This part joins the two hip joints of a powered exoskeleton behind the wearer's pelvis. Positions are from the hip axis and the wearer's middle plane.

- It runs inside a cloth belt whose inner face lies 193.5 mm out at each side and 156 mm behind the hip axis, with corners of 123.5 mm radius. Foam lies on its inner side; keep within 14 mm of the cloth.
- At each side a hip plate ends in a flat tang, 37.4 high × 9.4 thick. It is centred 142 mm up and 187.5 mm out, and reaches from 4 mm ahead of the axis to 30 mm behind. It has M4 threads 8 mm behind (9 above its centre) and 22 mm behind (9 below), and is bonded in as well as screwed.
- A battery box needs four M4 points at the back: ±60 mm across, 131 and 153 mm up.
- A control pod needs two M4 points on the left corner, 226 mm round the belt's outer face from the back's middle (224 mm on its inner face), 128 and 140 mm up.
- Load: 36 Nm at each hip, in opposite directions. Twist under 5°. A sideways knock at the sole can also put 60 Nm about the fore-and-aft axis into one tang.
- 40 a year.

Opposed hip torques twist the back of the band, so the section has to be closed. I take 6061 box tube, 40 × 12 mm with a 1.2 mm wall. Shear is 36,000 / (2 × 419 × 1.2) = 36 MPa, and the ends turn about 3° against each other. The sideways knock twists one side arm with 60 Nm, which gives 60 MPa. A 40 × 3 plate weighs the same and would twist about 24 times as much.

The tube's inside also takes the hip plates' tangs with 0.1 mm all round, so no bracket is needed. Two bends of 117.5 mm centreline radius follow the belt, and the ends stop 4 mm ahead of the hip axis.

A 1.2 mm wall holds fewer than two turns of an M4 thread. The six points for box and pod are therefore 6 mm holes for blind rivet nuts. Each end has two 4.5 mm holes in the inner wall only, for screws into the tang.

CAD program (OpenSCAD, mm):

```openscad
// Pelvic band. X runs to the wearer's left from the middle plane, Y backward from the ankle axis,
// Z up from the floor; the hip axis is at Y = -35.4, Z = 960.

$fn = 96;
eps = 0.01;

THIGH = 430;
SHANK = 415;
THIGH_LEAN = 2.5;  // lower end forward
SHANK_LEAN = -7.5;
CLEAR = 4.5;  // M4 clearance

function turn(point, angle) = [
    point.x * cos(angle) - point.y * sin(angle),
    point.x * sin(angle) + point.y * cos(angle)
];

BELT_SIDE = 195;
SHELL_T = 1.5;
BAND_T = 12;
KNEE_AT = turn([0, SHANK], SHANK_LEAN);  // this and the next: forward and up from the ankle axis
HIP_AT = KNEE_AT + turn([0, THIGH], THIGH_LEAN);

HIP_Y = -HIP_AT.x;
BELT_BACK = 122;
BELT_CORNER = 125;
PACK_SCREWS = [for (x = [60, -60], z = [1091, 1113]) [x, z]];
POD_S = 226;  // along the belt from the middle of the back
POD_SCREWS = [1088, 1100];
// a closed box, as the hips' opposed torques twist it; it ends just ahead of the hip axis
BAND_Z = 1102;
BAND_H = 40;
BAND_WALL = 1.2;
BAND_END = 4;
BAND_CORNER = 1.5;
BAND_OUT = -SHELL_T - BAND_T / 2;
TANG_SCREWS = [[-8, 9], [-22, -9]];
RIVET_NUT_D = 6;

end = HIP_Y - BAND_END;
corner_x = BELT_SIDE - BELT_CORNER;  // centres of the bends
corner_y = BELT_BACK - BELT_CORNER;
bend_r = BELT_CORNER + BAND_OUT;
bend_steps = 90;
round_steps = 8;

function rounded_rectangle(w, h, r) = [
    for (c = [[1, 1, 0], [-1, 1, 90], [-1, -1, 180], [1, -1, 270]], i = [0 : round_steps])
        let (a = c[2] + 90 * i / round_steps)
            [c.x * (w / 2 - r) + r * cos(a), c.y * (h / 2 - r) + r * sin(a)]
];

// Sweeps a section (outward, up) round the wearer, from the left end to the right one.
module swept(section, end) {
    // centre of the bend, and the angle about it
    stations = [
        [corner_x, end, 0],
        for (i = [0 : bend_steps]) [corner_x, corner_y, 90 * i / bend_steps],
        for (i = [0 : bend_steps]) [-corner_x, corner_y, 90 + 90 * i / bend_steps],
        [-corner_x, end, 180]
    ];
    n = len(section);
    last = len(stations) - 1;
    polyhedron(
        points = [
            for (s = stations, p = section)
                [s.x + (bend_r + p.x) * cos(s[2]), s.y + (bend_r + p.x) * sin(s[2]), BAND_Z + p.y]
        ],
        faces = [
            [for (j = [n - 1 : -1 : 0]) j],
            for (i = [0 : last - 1], j = [0 : n - 1])
                let (k = (j + 1) % n)
                    [i * n + j, i * n + k, (i + 1) * n + k, (i + 1) * n + j],
            [for (j = [0 : n - 1]) last * n + j]
        ],
        convexity = 6
    );
}

// A hole through one wall, from its mouth at the origin along +z.
module bore(d) {
    lead = 1.5;
    translate([0, 0, -lead])
        cylinder(d = d, h = lead + BAND_WALL + 1.5);
}

module band() {
    difference() {
        swept(rounded_rectangle(BAND_T, BAND_H, BAND_CORNER), end);
        swept(rounded_rectangle(BAND_T - 2 * BAND_WALL, BAND_H - 2 * BAND_WALL, BAND_CORNER - BAND_WALL), end - eps);
    }
}

module rivet_nut_bores() {
    for (p = PACK_SCREWS)
        translate([p.x, BELT_BACK - SHELL_T, p.y])
            rotate([90, 0, 0])
                bore(RIVET_NUT_D);

    pod_angle = (POD_S - corner_x) / BELT_CORNER * 180 / PI;
    for (z = POD_SCREWS)
        translate([corner_x, corner_y, z])
            rotate([0, 0, 90 - pod_angle])
                translate([BELT_CORNER - SHELL_T, 0, 0])
                    rotate([0, -90, 0])
                        bore(RIVET_NUT_D);
}

module tang_bores() {
    for (way = [0, 1], p = TANG_SCREWS)
        mirror([way, 0, 0])
            translate([BELT_SIDE - SHELL_T - BAND_T, HIP_Y - p.x, BAND_Z + p.y])
                rotate([0, 90, 0])
                    bore(CLEAR);
}

difference() {
    band();
    rivet_nut_bores();
    tang_bores();
}
```
